Four adjustable arms that hold a transaxle are clamped to this part, which turns with a spindle. The spindle enters from behind with a 45 mm end, 15 mm long, in front of a 56 mm collar; the end's front edge has a 5 mm bevel for a weld. The arms are 38 mm wide bars lying on the front face. Each is held by an M12 bolt at ±60 mm across and ±82 mm up from the axis, with a 24 mm washer behind, tightened to about 50 kN; friction alone must keep the arms from swinging. The rated load brings 4.9 kN and an overturning moment of 1.28 kN m, in any direction as the head turns. The nearest fixed bearing nose is 34 mm behind the collar's front end. 200 a year.

A flat disc does this with one laser cut: S355 plate, 15 mm thick, 250 mm across. It matches the length of the spindle's end, so both finish flush in front, where the arms must lie flat. The steel is weldable, and the plate is welded to the spindle on both sides: with a fillet round the collar behind, and in front with a weld that fills the spindle's bevel and is ground flush.

The overturning moment pulls hardest on one bolt when it acts across a diagonal: 1.28 × √(1/0.24² + 1/0.328²) = 6.6 kN, against a preload of 50 kN.

The bolt holes lie 102 mm from the axis. A 250 mm disc leaves 16.6 mm outside each, more than the plate's thickness, and a full seat for the washer. They are 13.5 mm for easy fitting, and the bore is 45.4 mm so that the spindle drops in before welding.

The front face and the washer seats stay free of paint, because paint would creep under the bolts and lower the friction.

The part in CadQuery (millimetres):

```python
"""Faceplate."""

import cadquery as cq

PLATE_D, PLATE_T, PLATE_BORE = 250, 15, 45.4
PIVOTS = (120, 164)  # the arms' bolts, across and high
HEAD_HOLE = 13.5

result = (
    cq.Workplane("XY")
    .circle(PLATE_D / 2)
    .circle(PLATE_BORE / 2)
    .extrude(PLATE_T)
    .faces(">Z")
    .workplane(origin=(0, 0, PLATE_T))
    .rarray(*PIVOTS, 2, 2)
    .hole(HEAD_HOLE)
)
```
